- Covers a servo motor's encoder against splash and anchors its lead.
- Datum: the cap's mouth, on the axis, measured rearward; x right, y down.
- Gasket at the mouth: 60 mm square, corners relieved to 19.5 mm from the axis, bore 52 mm. The rim must lie on it all round. It is to be squeezed to 0.8 mm and no further.
- Inside the gasket, a metal ring 51.9 mm outside and 48 mm inside reaches 1.2 mm into the cap.
- M3 threads lie ahead of the mouth at (±15, ±26).
- Inside: a 48 mm board up to 15 mm, and a 3 mm cable loop up to 36 mm.
- Lead: leaves to the right at 18.7 mm, 9 mm above the axis. Its ferrule has a 10 mm flange, 1 mm thick, with flats 8 mm apart, on a 7 mm barrel. Outside it come a rubber bush and a cover plate, 31.7 mm from the axis, with 2.2 mm tapping screws 10 mm ahead of the lead and 10 mm behind it. The bush has a 6 mm bore and a 1.5 mm flange, 10.6 mm across, whose inner half tapers to 9.2 mm.
- Pull 50 N, and twist.
- Room: 50 mm long, 70 mm wide, but the relieved corners stay free: the motor's M5 flange screws and their key pass there from the rear, at (±24.7, ±24.7). 10,000 a year.

Deep, closed and splash-proof, with a keyed pocket in its side: that is a moulding, in flame-retardant PBT with glass. It is moulded mouth down, and one slide forms the lead's pad.

The hollow follows the gasket's outline 2.2 mm inside it, so the rim has rubber under it all round, corners included.

Each screw runs in a 6.6 mm column with a 3 mm rib toward the axis. The ribs stop 1.2 mm inside the mouth and land on the metal ring. From there, tightening loads the ring and not the gasket. The same ribs centre the cap with 0.1 mm of play.

The body is 38.2 mm long. A back raised by another 2.7 mm gives the cable loop its depth, while the screw heads sit lower beside it.

In the pad, a recess 1.2 mm deep squeezes the bush's 1.5 mm flange. Squeezed, the flange spreads from 10.6 mm to 11.1 mm, so the recess is 11.4 mm wide: 82 mm³ of rubber has 89 mm³ of room. At 10.2 mm, just wide enough for the ferrule, it would have 64 mm³, and the cover would stand about 0.3 mm off the pad. Below the recess, a pocket with two flats stops the ferrule from turning, and its floor takes push.

The part in CadQuery (millimetres):

```python
"""Encoder cap."""

import math
import cadquery as cq

SQUARE = 60
MOTOR_L = 124.5
FLANGE_T = 7
NOTCH, NOTCH_R = 19.5, 5  # corner relief for the flange screws
FRAME_L = 74
REAR_Y, REAR_T = FLANGE_T + FRAME_L, 4.5
GASKET_Y, GASKET_T, GASKET_SQUEEZE, GASKET_BORE = REAR_Y + REAR_T, 1, 0.2, 52
CAP_Y = GASKET_Y + GASKET_T - GASKET_SQUEEZE
CAP_L, CAP_W, CAP_WALL = MOTOR_L - CAP_Y, 62, 2.2
CAP_LIP, CAP_LIP_L, CAP_EDGE, CAP_EDGE_R = 0.6, 2, 3.4, 2.5
CAP_PAD, CAP_PAD_FLAT, CAP_PAD_H = 58, 15, 2.7  # the raised back
CAP_COLUMN_D, CAP_RIB_W, CAP_RIB_R = 6.6, 3, 24.5  # a rib at each screw stands on the metal ring and sets the gasket's squeeze
TIE_X, TIE_Z = 26, 15  # the cap's screws lie at (15, 26)
NEST_PLAY = 0.1
MOULD_DRAFT = 1
CORE_DRAFT = 3
MOULD_R = 0.6  # inside corners of mouldings
CLEAR = {2.5: 2.9, 3: 3.4, 6: 6.6}
REAR_BOSS_H = 2
RING_D = GASKET_BORE - NEST_PLAY
ENCODER_LEAD_Y, ENCODER_LEAD_UP = 105, 9
COVER_X, COVER_L, COVER_W, COVER_R = 31.7, 27, 14, 2  # the lead's cover, on a pad of the cap
COVER_SCREW = 10
COVER_PILOT = 1.75
BUSH_FLANGE_T = 1.5
BUSH_SQUEEZE = 0.3  # of the inner flange, under the lead's cover
BUSH_SEAT_D = 11.4  # the flange, 10.6 across, spreads to 11.1 when it is squeezed
FERRULE_D = 10
FERRULE_AF = 8
FERRULE_FLANGE_T = 1
FERRULE_BARREL = 7


def corners(x, y):
    return [(x, y), (-x, y), (-x, -y), (x, -y)]


def slope(degrees):
    return math.tan(math.radians(degrees))


CAP_SCREWS = corners(TIE_Z, TIE_X)
COVER_SCREWS = [(-COVER_SCREW, 0), (COVER_SCREW, 0)]


def body_outline(width=SQUARE, inset=0, top_edge=0, blend=0):
    """The square with its relieved corners."""
    x, y, notch, reach = width / 2 - inset, SQUARE / 2 - inset, NOTCH - inset, 20
    inner = notch + 0.01
    outline = (
        cq.Sketch()
        .rect(2 * x, 2 * y)
        .push(corners(notch + reach, notch + reach))
        .rect(2 * reach, 2 * reach, mode="s")
        .reset()
        .vertices(cq.selectors.BoxSelector((-inner, -inner, -1), (inner, inner, 1)))
        .fillet(NOTCH_R + inset)
        .reset()
    )
    if top_edge:
        outline = outline.vertices(">Y or <Y").chamfer(top_edge).reset()
    if blend:
        low = y - top_edge - 0.01
        top = cq.selectors.BoxSelector((-x, low, -1), (x, y + 1, 1))
        bottom = cq.selectors.BoxSelector((-x, -y - 1, -1), (x, -low, 1))
        outline = outline.vertices(top + bottom).fillet(blend).reset()
    return outline


def ferrule_outline(play=0):
    return cq.Sketch().circle((FERRULE_D + play) / 2).rect(2 * FERRULE_D, FERRULE_AF + play, mode="i")


def octagon(across, flat):
    return cq.Sketch().rect(across, across).vertices().chamfer((across - flat) / 2).reset()


CAP_LEAD = cq.Plane(origin=(COVER_X, -ENCODER_LEAD_UP, ENCODER_LEAD_Y - CAP_Y), xDir=(0, 0, 1), normal=(1, 0, 0))
FERRULE_SINK = BUSH_FLANGE_T - BUSH_SQUEEZE


def cap_skin():
    body = (
        cq.Workplane("XY")
        .placeSketch(body_outline(CAP_W, top_edge=CAP_EDGE, blend=CAP_EDGE_R))
        .extrude(CAP_L, taper=MOULD_DRAFT)
    )
    lip = cq.Workplane("XY").rect(CAP_W + 2 * CAP_LIP, 2 * NOTCH - 1).extrude(CAP_LIP_L, taper=MOULD_DRAFT)
    back = (
        cq.Workplane("XY", origin=(0, 0, CAP_L))
        .placeSketch(octagon(CAP_PAD, CAP_PAD_FLAT))
        .extrude(CAP_PAD_H, taper=CORE_DRAFT)
    )
    # the pad of the lead's cover runs on down to the lip
    pad_l = ENCODER_LEAD_Y - CAP_Y + COVER_L / 2
    pad = (
        cq.Workplane(CAP_LEAD)
        .center((COVER_L - pad_l) / 2, 0)
        .rect(pad_l, COVER_W)
        .extrude(-CAP_WALL)
        .edges("|X and >Z")
        .fillet(COVER_R)
    )
    return body.union(lip).union(back).union(pad)


def cap_room():
    """The cap's hollow, with the four screw holes. It follows the gasket's outline, so that the rim lies on the gasket all round."""
    lean, deep = MOULD_DRAFT / 2 + 0.1, CAP_L - CAP_WALL + CAP_PAD_H
    column, hole, grow = CAP_COLUMN_D / 2, CLEAR[3] / 2, CAP_L * slope(lean)
    spread = 2 * deep * slope(lean)
    ring = cq.Workplane("XY").circle((RING_D + NEST_PLAY) / 2).extrude(GASKET_Y + REAR_BOSS_H - CAP_Y)
    rib = (
        cq.Workplane("XY", origin=(CAP_RIB_R + column / 2, 0, 0))
        .rect(column, CAP_RIB_W)
        .workplane(offset=deep)
        .rect(column + spread, CAP_RIB_W + spread)
        .loft()
        .cut(ring)
    )
    back = (
        cq.Workplane("XY", origin=(0, 0, CAP_L - CAP_WALL))
        .placeSketch(octagon(CAP_PAD - 2 * CAP_WALL, CAP_PAD_FLAT - CAP_WALL))
        .extrude(CAP_PAD_H, taper=CORE_DRAFT)
    )
    room = (
        cq.Workplane("XY")
        .placeSketch(body_outline(inset=CAP_WALL))
        .extrude(CAP_L - CAP_WALL, taper=MOULD_DRAFT)
        .union(back)
        .faces(">Z")
        .edges()
        .fillet(MOULD_R)
    )
    for x, y in CAP_SCREWS:
        room = room.cut(rib.rotate((0, 0, 0), (0, 0, 1), math.degrees(math.atan2(y, x))))
    for x, y in CAP_SCREWS:
        post = cq.Solid.makeCone(column, column + grow, CAP_L, cq.Vector(x, y, 0))
        bore = cq.Solid.makeCone(hole + grow, hole, CAP_L, cq.Vector(x, y, 0))
        room = room.cut(cq.Workplane(obj=post)).union(cq.Workplane(obj=bore))
    return room


def lead_pocket():
    """In the cap's pad: the seat of the bush's flange, the keyed pocket of the ferrule with its floor, and the screws' pilot holes."""
    through = 3 * CAP_WALL
    seat = cq.Workplane(CAP_LEAD).circle(BUSH_SEAT_D / 2).extrude(-FERRULE_SINK)
    key = (
        cq.Workplane(CAP_LEAD)
        .workplane(offset=-FERRULE_SINK)
        .placeSketch(ferrule_outline(NEST_PLAY))
        .extrude(-FERRULE_FLANGE_T)
    )
    barrel = cq.Workplane(CAP_LEAD).circle(FERRULE_BARREL / 2 + NEST_PLAY).extrude(-through)
    pilots = cq.Workplane(CAP_LEAD).pushPoints(COVER_SCREWS).circle(COVER_PILOT / 2).extrude(-through)
    return seat.union(key).union(barrel).union(pilots)


result = cap_skin().cut(cap_room()).cut(lead_pocket())
```
